This link of a 7 kg robot arm turns on the base and carries the shoulder. Heights are from the base drive's output face, on the turning axis.

- Base drive: 80 mm pilot, eight M8 on a 50 mm circle, screwed from above. A 16 mm cable bundle rises through its centre, in a sleeve whose 36 × 2 mm collar lies on the output face.
- Shoulder axis: level, 65 mm forward, 227 mm up. An arm hub 92 mm wide and about 66 mm in radius turns there, 130° forward and 90° back from upright.
- Right of the hub: a reducer with 100 mm pilot, 120 mm flange and twelve M5 on 110 mm, its flange seated 59 mm from the middle.
- Left: a trunnion that needs a 76 mm bore and six M4 on 88 mm, seated 57 mm from the middle.
- Shoulder motor: 80 mm square, 130 mm long, parallel to the shoulder, 140 mm away by belt. It hangs on an 8 mm plate, which four M5 hold 62 mm right of the middle.
- Base stop: a pin with a 16 mm buffer sleeve, 95 mm behind the turning axis, its top 14.5 mm up. The link turns 170° each way.
- Arm stops: forward, a heel 74 mm wide under the hub; backward, a hump on the arm, which needs a 30 × 20 mm buffer with an M8 stud.
- Loads: 233 N m at the shoulder; about 17 kN at the forward stop, through a 74 × 25 × 15 mm polyurethane block.
- 150 a year.

Two cheeks with a 97 mm gap take the 92 mm hub with 2.5 mm on each side. The motor is the bulkiest neighbour. Laid across below the shoulder, its 130 mm fits within the 154 mm between the cover faces, so a tunnel under the fork's floor houses it.

That makes a hollow, curved box, which I sand cast in A356 with walls of about 6 mm, 5.5 mm in the left cheek and 8.5 mm in the right, one core for the fork and one for the inside. It is milled from four sides.

The base screws are reached from above through a 64 mm hole in the deck; eight M8 heads on 50 mm measure 63 mm across. They bear on an 11 mm floor.

The stop block lies in a notch of the deck, against a rib 16 mm long at its ends. The recess round the deck's hole thins it to 4.5 mm in the middle, which is to be tested under the 17 kN. Behind the fork a cast shelf carries the buffer for the backward limit. A tab at the front of the foot ring meets the base's stop pin just past 170°. Bosses inside the cheeks take cable clamps, an earth screw and the cover screws.

CAD program (FreeCAD, mm):

```python
"""Turret. Heights are from the bench: the base drive's output face is at 243. +X is forward, +Y left."""

import math
import FreeCAD as App
import Part
from FreeCAD import Vector

SHOULDER = (65, 470)  # J2, ahead of J1 and above the bench
CENTRE = (0, 0)
WALL = 6  # cast walls
BOSS_D = 10  # cast bosses for the M4 clamp and earth screws
STOCK = 2  # left on cast faces for machining
DRAFT = math.tan(math.radians(1.2))  # from the middle plane of each casting
LEAD = 0.5  # lead-in chamfers
GAUGE = 5
PITCH = {4: 0.7, 5: 0.8, 8: 1.25}
CLEAR = {8: 9}
WAYS = {"+Y": Vector(0, 1, 0), "-Y": Vector(0, -1, 0), "+Z": Vector(0, 0, 1), "-Z": Vector(0, 0, -1)}
SIDES = (("-Y", -1), ("+Y", 1))  # belts run on the right side (-Y), cables on the left


def polar(radius, angle, about=CENTRE):
    return about[0] + radius * math.cos(math.radians(angle)), about[1] + radius * math.sin(math.radians(angle))


def bolt_circle(diameter, count, about=CENTRE):
    return [polar(diameter / 2, (k + 0.5) * 360 / count, about) for k in range(count)]


def corners(length, width):
    return [(u * length / 2, v * width / 2) for u, v in ((-1, -1), (1, -1), (1, 1), (-1, 1))]


def oblong(u0, v0, u1, v1, r):
    """The corner circles of a rounded rectangle."""
    return [(u0 + r, v0 + r, r), (u1 - r, v0 + r, r), (u1 - r, v1 - r, r), (u0 + r, v1 - r, r)]


def sheet_point(way, level, at):
    """A point on the plane across an axis: its two coordinates are (x, z) or (x, y)."""
    return Vector(at[0], level, at[1]) if way[-1] == "Y" else Vector(at[0], at[1], level)


def on(way, level, at=CENTRE, angle=0):
    """A place on a face that looks this way, with its x turned by angle in that face's coordinates."""
    x, z = sheet_point(way, 0, polar(1, angle)), WAYS[way]
    return App.Placement(sheet_point(way, level, at), App.Rotation(x, z.cross(x), z, "ZXY"))


def contour_arcs(circles, inset=0):
    """Start, middle and end of each arc of a band laid anticlockwise round circles (u, v, r); r < 0 is a hollow."""
    normals = [math.degrees(math.atan2(b[1] - a[1], b[0] - a[0]) - math.acos((a[2] - b[2]) / math.dist(a[:2], b[:2])))
               for a, b in zip(circles, [*circles[1:], circles[0]])]
    arcs = []
    for k, (u, v, r) in enumerate(circles):
        first = normals[k - 1]
        turn = (normals[k] - first) % 360 - (360 if r < 0 else 0)
        centre, radius = (u, v), r - inset
        if r > 0 and radius < min(r, 3):
            centre, radius = polar((radius - min(r, 3)) / math.cos(math.radians(turn / 2)), first + turn / 2, centre), min(r, 3)
        arcs.append([polar(radius, first + turn * part, centre) for part in (0, 0.5, 1)])
    return arcs


def contour(circles, way, level, inset=0):
    arcs = [[sheet_point(way, level, p) for p in arc] for arc in contour_arcs(circles, inset)]
    edges = []
    for arc, following in zip(arcs, [*arcs[1:], arcs[0]]):
        edges.append(Part.Arc(*arc).toShape())
        edges.append(Part.LineSegment(arc[2], following[0]).toShape())
    return Part.Wire(edges)


def flank(circles, y, inset=0):
    return contour(circles, "Y", y, inset)


def drafted(circles, half):
    """A side outline drawn out to both sides of the parting."""
    return Part.makeLoft([flank(circles, y, -(half - abs(y)) * DRAFT) for y in (-half, 0, half)], True, True)


def slab(circles, axis, start, end, inset=0):
    return Part.Face(contour(circles, axis, start, inset)).extrude(WAYS["+" + axis[-1]] * (end - start))


def rod(axis, start, end, d, points=(CENTRE,)):
    """Round bosses or cores along an axis."""
    rods = []
    for at in points:
        cylinder = Part.makeCylinder(d / 2, abs(end - start))
        cylinder.Placement = on(("+" if end > start else "-") + axis, start, at, 23)
        rods.append(cylinder)
    return rods


def spun(points, place=App.Placement()):
    """A turned solid from (diameter, height) points."""
    outline = [Vector(d / 2, 0, z) for d, z in points]
    solid = Part.Face(Part.makePolygon([*outline, outline[0]])).revolve(Vector(0, 0, 0), Vector(0, 0, 1), 360)
    solid.Placement = place
    return solid


def along_rim(circles, inset, points):
    """The nearest places on a line that runs inset inside an outline."""
    rim = contour(circles, "Z", 0, inset)
    nearest = [rim.distToShape(Part.Vertex(Vector(*p, 0)))[1][0][0] for p in points]
    return [(round(p.x, 1), round(p.y, 1)) for p in nearest]


def laid_out(points, at, angle):
    """Points or circles of a small layout, moved to at and turned."""
    return [(*polar(p[1], angle + 90, polar(p[0], angle, at)), *p[2:]) for p in points]


def facing(way, level):
    box = Part.makeBox(1400, 1400, 60, Vector(-700, -700, 0))
    box.Placement = on(way, level)
    return [box]


def seat(way, level, top, d, at=CENTRE, mouth=None):
    """A round seat; mouth: lead-in there."""
    wall = [(d, abs(top - level))]
    if mouth is not None:
        height = abs(mouth - level)
        wall = [(d, height - LEAD), (d + 4 * LEAD, height + LEAD)]
    return [spun([(0, 0), (d, 0), *wall, (0, wall[-1][1])], on(way, level, at, 31))]


def pilot_hole(d, depth, kind):
    """Diameter and full depth of the drill."""
    if kind == "tap":
        return round(d - PITCH[d], 2), depth + 2 * PITCH[d] + 0.2
    return (d - 0.2, depth + 1) if kind == "ream" else (d, depth)


def holes(way, top, points, d, depth, kind="drill"):
    """Kinds: drill, tap, ream, spotface, or backface: faced through its own hole."""
    drill, full = pilot_hole(d, depth, kind)
    tip = 0 if kind.endswith("face") else drill / 2 * math.tan(math.radians(20))
    steps = [(drill, -depth), (drill, -full)] if drill != d else []
    outline = [(0, 0), (d, 0), (d, -depth), *steps, (0, -full - tip)]
    return [spun(outline, on(way, top, at, 31)) for at in points]


# J1 reducer
J1_OUTPUT, J1_OUTPUT_WEB = 243, 11  # output face
J1_OUT_D, J1_OUT_BOLTS = 80, (50, 8)
SLEEVE = (36, 2)  # collar, its height

# J2 reducer, trunnion and motor
J2_OUTPUT = -37
J2_BODY_D, J2_FLANGE_D, J2_FLANGE = 100, 120, 22
J2_CASE_BOLTS = (110, 12)
SUPPORT_SEAT, SUPPORT_PILOT_D, SUPPORT_FLANGE_D = 57, 76, 100
SUPPORT_BOLTS = (88, 6)
MOTOR_FRAME, MOTOR_FACE = 80, -62
BELT_ANGLE = 71  # from motor to reducer
MOTOR_AT = polar(-140, BELT_ANGLE, SHOULDER)
TENSION = 2  # slot travel each way
PLATE_SLOTS, PLATE_THREAD = corners(36, 102), 5
PLATE_OUTLINE = [(-33, -33, 9), (-19, -50, 8), (19, -50, 8), (33, -33, 9), (33, 33, 9), (19, 50, 8), (-19, 50, 8), (-33, 33, 9)]  # x points at the driven pulley

BASE_TOP = 238
J1_GAUGE = [(0, y, GAUGE / 2) for y in (73.5, 80)]  # zero slots in base and turret
TURRET_HALF, TURRET_GAP = 77, 48.5
TURRET_SIDE = [(-60, 275, 12), (104, 279, 6), (80, 316, 35), (163, 382, -60), (*SHOULDER, 70), (-312, 510, -300), (-14, 322, 52)]
TURRET_RING_D, TURRET_FOOT = 148, BASE_TOP + 2
TURRET_DECK, TURRET_SILL, DECK_HOLE = 393, (108, 335), 64
TURRET_TAB = [(66, TURRET_FOOT + 8, 6), (96, TURRET_FOOT + 7, 5), (66, TURRET_FOOT + 26, 6)]
TAB_ROOT, TAB_HALF = [(56, TURRET_FOOT + 8, 6), (68, TURRET_FOOT + 7, 5), (58, TURRET_FOOT + 24, 6)], (4.5, 13)
TURRET_SCREWS = along_rim(TURRET_SIDE, 4.8, [(78, 535), (121, 434), (104, 352), (92, 278), (-58, 268), (-40, 394)])
TURRET_CLAMPS, TURRET_EARTH = [((-53, 322), 42), ((-7, 426), 66)], ((22, 402), 60)  # screw, face
J2_BUFFER_AT, J2_BUFFER_SEAT, J2_BUFFER_D = (-80, 0), 356, 30  # meets the arm's hump 1 degree past the backward limit
J2_SHELF, SHELF_HALF = [(-92, J2_BUFFER_SEAT - 3, 5), (-62, 298, 6), (-52, J2_BUFFER_SEAT - 3, 5)], 17
HEEL_HALF = 37
J2_PAD, J2_PAD_FLOOR, J2_RIB = (25, 15), 384, 16  # length and height; the rib's length
J2_PAD_BACK, NOTCH_HALF = SHOULDER[0] - J2_PAD[0], HEEL_HALF + 1
J2_GAUGE = (57, 130)


def motor_layout(points):
    return laid_out(points, MOTOR_AT, BELT_ANGLE)


def motor_window():
    half = MOTOR_FRAME / 2 + 2
    return motor_layout(oblong(-half - TENSION, -half, half + TENSION, half, 6))


def cored_pocket(circles, floor, rim, wall):
    """A pocket from one flank, with a rounded floor."""
    pocket = slab(circles, "Y", floor, rim, wall)
    return pocket.makeFillet(2.5, [e for e in pocket.Edges if abs(e.CenterOfMass.y - floor) < 0.1])


def fork_features(gap, rim):
    """Reducer seat and motor seat in the right cheek, trunnion seat in the left"""
    reducer_seat = J2_OUTPUT - J2_FLANGE
    return [
        facing("-Y", -rim),  # right cover face
        seat("-Y", reducer_seat, -rim, J2_FLANGE_D + 2, SHOULDER),  # reducer seat
        seat("-Y", 1 - gap, reducer_seat, J2_BODY_D, SHOULDER, reducer_seat),  # reducer pilot
        holes("-Y", reducer_seat, bolt_circle(*J2_CASE_BOLTS, SHOULDER), 5, -reducer_seat - gap + 2, "tap"),  # reducer screws
        [slab(motor_layout(PLATE_OUTLINE), "Y", MOTOR_FACE, -rim, -TENSION - 1.5)],  # motor seat
        holes("-Y", MOTOR_FACE, motor_layout(PLATE_SLOTS), PLATE_THREAD, 2.5 * PLATE_THREAD + 2, "tap"),  # motor plate screws
        facing("+Y", rim),  # left cover face
        seat("+Y", SUPPORT_SEAT, rim, SUPPORT_FLANGE_D + 2, SHOULDER),  # trunnion seat
        seat("+Y", gap - 1, SUPPORT_SEAT, SUPPORT_PILOT_D, SHOULDER, SUPPORT_SEAT),  # trunnion way
        holes("+Y", SUPPORT_SEAT, bolt_circle(*SUPPORT_BOLTS, SHOULDER), 4, SUPPORT_SEAT - gap + 2, "tap"),  # trunnion screws
    ]


def cover_threads(points, rim, thread):
    return [holes(way, side * rim, points, thread, 2 * thread + 2, "tap") for way, side in SIDES]


def webbed_boss(at, root):
    """The outline of a boss that stands off a wall on a web as thin as that wall, so that both freeze together."""
    return [(*at, BOSS_D / 2), (*root, WALL / 2)]


def lug_seat(way, top, at, face):
    """A bare seat and an M4 thread for a cable clamp or an earth lug."""
    return [holes(way, top, [at], 14, abs(top - face), "spotface"), holes(way, face, [at], 4, 7.5, "tap")]


def clamp_seats(clamps, earth, rim):
    return [*[f for clamp in clamps for f in lug_seat("+Y", rim, *clamp)], *lug_seat("+Y", rim, *earth)]


TURRET_RAMP = [(-95, TURRET_DECK + 16, 15), (42, TURRET_DECK - 19, -20), (TURRET_SILL[0] + 4, TURRET_SILL[1] + 17, 16), (150, TURRET_SILL[1] + 14, 15), (150, 550, 15), (-85, 550, 15)]


def turret_gap():
    """The room between the turret's cheeks, over a ramp from the sill up to the deck."""
    gap = slab(TURRET_RAMP, "Y", -TURRET_GAP, TURRET_GAP)
    return gap.makeFillet(10, [e for e in gap.Edges if abs(abs(e.CenterOfMass.y) - TURRET_GAP) < 0.1])


def shared_edges(part, shapes):
    """The edges of a part that run on the surfaces of all these shapes."""
    edges = []
    for e in part.Edges:
        middle = Part.Vertex(e.valueAt((e.FirstParameter + e.LastParameter) / 2))
        if all(s.Shells[0].distToShape(middle)[0] < 0.01 for s in shapes):
            edges.append(e)
    return edges


def turret_skin():
    ring = spun([(0, TURRET_FOOT - STOCK), (TURRET_RING_D, TURRET_FOOT - STOCK), (TURRET_RING_D, TURRET_FOOT + 12), (TURRET_RING_D - 8, TURRET_FOOT + 20), (TURRET_RING_D - 14, 284), (0, 284)])

    rib = slab(oblong(J2_PAD_BACK - J2_RIB, J2_PAD_FLOOR, J2_PAD_BACK + 3, J2_PAD_FLOOR + J2_PAD[1], 2), "Y", -TURRET_GAP - 1, TURRET_GAP + 1)
    rib = rib.cut(rod("Z", J2_PAD_FLOOR, TURRET_DECK + 10, DECK_HOLE + 7))

    tip, root = TAB_HALF
    tab = Part.makeLoft([flank(TAB_ROOT, -root, 2), flank(TURRET_TAB, -tip, 1.5), flank(TURRET_TAB, 0), flank(TURRET_TAB, tip, 1.5), flank(TAB_ROOT, root, 2)], True, True)

    body, gap = drafted(TURRET_SIDE, TURRET_HALF + STOCK), turret_gap()
    skin = body.cut(gap)
    skin = skin.makeFillet(4, shared_edges(skin, (body, gap)))
    for part in (ring, tab, drafted(J2_SHELF, SHELF_HALF), rib):
        skin = skin.fuse(part)
    notch = Part.makeBox(SHOULDER[0] + 5 - J2_PAD_BACK, 2 * NOTCH_HALF, TURRET_DECK + 10 - J2_PAD_FLOOR, Vector(J2_PAD_BACK, -NOTCH_HALF, J2_PAD_FLOOR))
    return skin.cut(notch)


def turret_room():
    """Motor tunnel and the pockets of both cheeks"""
    rim = TURRET_HALF + STOCK + 1
    room = cored_pocket(TURRET_SIDE, -51, rim, WALL)
    room = room.cut(slab(TURRET_RAMP, "Y", -54, 54, -WALL - 1))
    room = room.cut(slab(oblong(J2_PAD_BACK - WALL, J2_PAD_FLOOR - WALL, SHOULDER[0] + 3, TURRET_DECK + 2, WALL), "Y", -NOTCH_HALF - WALL, NOTCH_HALF + WALL))
    room = room.fuse(cored_pocket(TURRET_SIDE, -57, -rim, WALL))
    room = room.cut(slab(motor_layout(PLATE_OUTLINE), "Y", MOTOR_FACE - STOCK, -55, -8))
    room = room.cut(rod("Y", -55, -61, 136, [SHOULDER]))
    room = room.cut(rod("Y", 50, SUPPORT_SEAT + STOCK, SUPPORT_FLANGE_D, [SHOULDER]))
    room = room.fuse(slab(motor_window(), "Y", -70, -50))
    for _, side in SIDES:
        room = room.cut(rod("Y", side * 53, side * rim, 12, TURRET_SCREWS))
    for at, face in TURRET_CLAMPS:
        room = room.cut(slab(webbed_boss(at, (at[0] - 14, at[1])), "Y", face - 14, face + 1))
    room = room.cut(rod("Y", 50, TURRET_EARTH[1] + 1.5, BOSS_D, [TURRET_EARTH[0]]))
    room = room.cut(rod("Y", 50, 62, 16, [polar(*J2_GAUGE, SHOULDER)]))
    room = room.fuse(rod("Z", J1_OUTPUT + J1_OUTPUT_WEB + 1, 290, 98))
    return room.fuse(rod("Z", TURRET_DECK - 16, TURRET_DECK + 4, DECK_HOLE))


TURRET_FEATURES = [
    *fork_features(TURRET_GAP, TURRET_HALF),
    *cover_threads(TURRET_SCREWS, TURRET_HALF, 4),
    *clamp_seats(TURRET_CLAMPS, TURRET_EARTH, TURRET_HALF),
    holes("+Y", 62, [polar(*J2_GAUGE, SHOULDER)], GAUGE, 15, "ream"),  # zero hole
    seat("+Z", J2_BUFFER_SEAT, J2_BUFFER_SEAT + 3, J2_BUFFER_D + 2, J2_BUFFER_AT),  # buffer seat
    holes("+Z", J2_BUFFER_SEAT, [J2_BUFFER_AT], 8, 11, "tap"),  # buffer stud
    facing("-Z", TURRET_FOOT),  # ring
    [slab(J1_GAUGE, "Z", TURRET_FOOT + 8, TURRET_FOOT)],  # zero slot
    seat("-Z", J1_OUTPUT, TURRET_FOOT, J1_OUT_D, CENTRE, TURRET_FOOT),  # J1 output pilot
    seat("-Z", J1_OUTPUT + SLEEVE[1], J1_OUTPUT, SLEEVE[0] + 0.2),  # sleeve collar
    seat("-Z", J1_OUTPUT + J1_OUTPUT_WEB + 2, J1_OUTPUT + SLEEVE[1], 30),  # cable way
    holes("-Z", J1_OUTPUT, bolt_circle(*J1_OUT_BOLTS), CLEAR[8], J1_OUTPUT_WEB + 2),  # J1 output screws
    holes("+Z", J1_OUTPUT + J1_OUTPUT_WEB + 3, bolt_circle(*J1_OUT_BOLTS), 14.6, 3, "backface"),  # J1 screw seats
]

turret = turret_skin().cut(turret_room())
for tools in TURRET_FEATURES:
    turret = turret.cut(tools)

result = turret.removeSplitter()
Part.show(result)
```
